Between a fire monitor's base and the adapter below it, this part keeps the water in. Both faces are flat and have a 35 mm waterway. The monitor's flange is 112 mm across and the adapter's face 116 mm, and four M10 screws pass through the joint on a 92 mm circle. The monitor's height allows 1.6 mm between the faces once they are tight. The water reaches 14 bar, may be dirty, and drains away after use; the joint also gets warm near a fire. Twenty are needed a year, plus spares that a crew can fit.

EPDM stands water, weather and warmth, and comes as flat sheet. I cut the gasket by laser from 2 mm sheet, which needs no die at 20 a year. Tightened to 1.6 mm, it is squeezed by a fifth.

It covers the monitor's whole flange, 114 mm across, with four 11 mm holes. The screws then locate it, and the flange rests on rubber both inside and outside their circle, so it isn't bent over a narrow ring.

The inner hole is 41.9 mm, which keeps the edge about 3.5 mm back from the waterway, so squeezed rubber doesn't stand in the flow. At 14 bar the water acts on that circle and parts the joint with 1.4 x 1,379 mm² = 1.9 kN, a light load for four M10 screws.

The part in build123d (millimetres):

```python
"""Base gasket."""

import math
from build123d import *

UP = (0, 0, 1)
LEFT = (1, 0, 0)
BACK = (0, 1, 0)
GASKET = 2
CLEAR = {3: 3.4, 4: 4.5, 5: 5.5, 6: 6.6, 8: 9, 10: 11, 12: 13.5, 16: 17.5}
PIPE_D = 48.3
PIPE_WALL = 3.7
PIPE_BORE = PIPE_D - 2 * PIPE_WALL
BASE_D = 112
BASE_PCD = 92


def polar(r, angle):
    return r * math.cos(math.radians(angle)), r * math.sin(math.radians(angle))


def frame(origin, z=UP, x=None):
    """A place whose z axis points along z."""
    return Location(Plane(origin, x or (BACK if abs(z[0]) > 0.9 else LEFT), z))


def on_top(points, z, way=UP):
    return [frame((x, y, z), way) for x, y in points]


def round_about(count, pcd, z, start=0, way=UP):
    return on_top([polar(pcd / 2, start + 360 * k / count) for k in range(count)], z, way)


def half_section(*corners):
    """Half a turned piece, from corners (radius, z) or (radius, z, chamfer)."""
    points = []
    for k, (r, z, *size) in enumerate(corners):
        here = Vector(r, z)
        beside = [Vector(*corners[(k + step) % len(corners)][:2]) for step in (-1, 1)]
        points += [here + (other - here).normalized() * size[0] for other in beside] if size else [here]
    with BuildSketch(Plane.XZ) as sketch:
        Polygon(*[(p.X, p.Y) for p in points], align=None)
    return sketch.sketch


def cut_holes(places, *profile):
    """Cuts a hole of this half section, which runs down from z = 0, at each place."""
    with BuildPart() as tool:
        revolve(half_section((0, 0), *profile), Axis.Z)
    with Locations(*places):
        add(tool.part, mode=Mode.SUBTRACT)


def bore(places, d, depth):
    cut_holes(places, (d / 2, 0), (d / 2, -depth), (0, -depth))


def clearance(places, size, depth):
    bore(places, CLEAR[size], depth)


def ring(inner, outer, height, edge=0):
    edges = (edge,) if edge else ()
    with BuildPart() as part:
        revolve(half_section((inner / 2, 0), (outer / 2, 0, *edges), (outer / 2, height, *edges), (inner / 2, height)), Axis.Z)
    return part.part


d = BASE_D + 2
pcd = BASE_PCD
size = 10

with BuildPart() as gasket:
    add(ring(PIPE_BORE + 1, d, GASKET))
    clearance(round_about(4, pcd, GASKET, 45), size, GASKET)

result = gasket.part
```
